Please draw the cover for the pointed bow of a survey boat's hull; we build 10 hulls a year.

It lies on the top edges of two upright bow plates, each 1.2 mm thick. Their inner faces start 78.8 mm either side of the centreline at a bulkhead, which is your datum, and meet 219 mm ahead of it. The seams must be watertight.

The cover carries two panel devices, a stop button with a 36 mm head and a main switch with a 30 mm head. Each screws into a turned boss with a 34 mm flange on top and a 28 mm pilot through the cover. Below, each device is 19 mm across and reaches about 30 mm down. People hit the button in a hurry, with wet or gloved hands, from a jetty or another boat. You choose where the two sit.

A flat triangle does this job, so I laser it from 1.2 mm 5052, the same thickness as the plates that it is welded to.

Its edges run out to the outer faces of the bow plates: 160 mm wide at the bulkhead, and 2.5 mm at the tip, 219 mm ahead. It rests on the plates' edges, so the seam lies outside, where the torch reaches it.

The two holes are 28.2 mm, for the 28 mm pilots, on the centreline at 25 and 85 mm from the bulkhead. The first leaves 8 mm between boss flange and seam. The 60 mm spacing leaves 27 mm between a 36 mm and a 30 mm head, enough for a gloved finger. At the forward hole the bow is still about 96 mm wide inside, so the flange stays clear of the edge welds.

The model, in FreeCAD:

```python
"""Bow top."""

import FreeCAD as App
import Part
from FreeCAD import Vector
from math import atan2, cos

HULL_WIDTH = 160
SKIN = 1.2
BOW_SEAM = 775
STEM_X = 994
BOSS_XS = (800, 860)
BOSS_PILOT = 28
INNER_HALF = HULL_WIDTH / 2 - SKIN
BOW_ANGLE = atan2(INNER_HALF, STEM_X - BOW_SEAM)


edge, length = SKIN / cos(BOW_ANGLE), STEM_X - BOW_SEAM
corners = [(0, -INNER_HALF - edge), (length, -edge), (length, edge), (0, INNER_HALF + edge)]
outline = Part.makePolygon([Vector(x, y, 0) for x, y in corners + corners[:1]])
plate = Part.Face(outline).extrude(Vector(0, 0, SKIN))
for x in BOSS_XS:
    plate = plate.cut(Part.makeCylinder((BOSS_PILOT + 0.2) / 2, SKIN, Vector(x - BOW_SEAM, 0, 0)))

result = plate
Part.show(result)
```
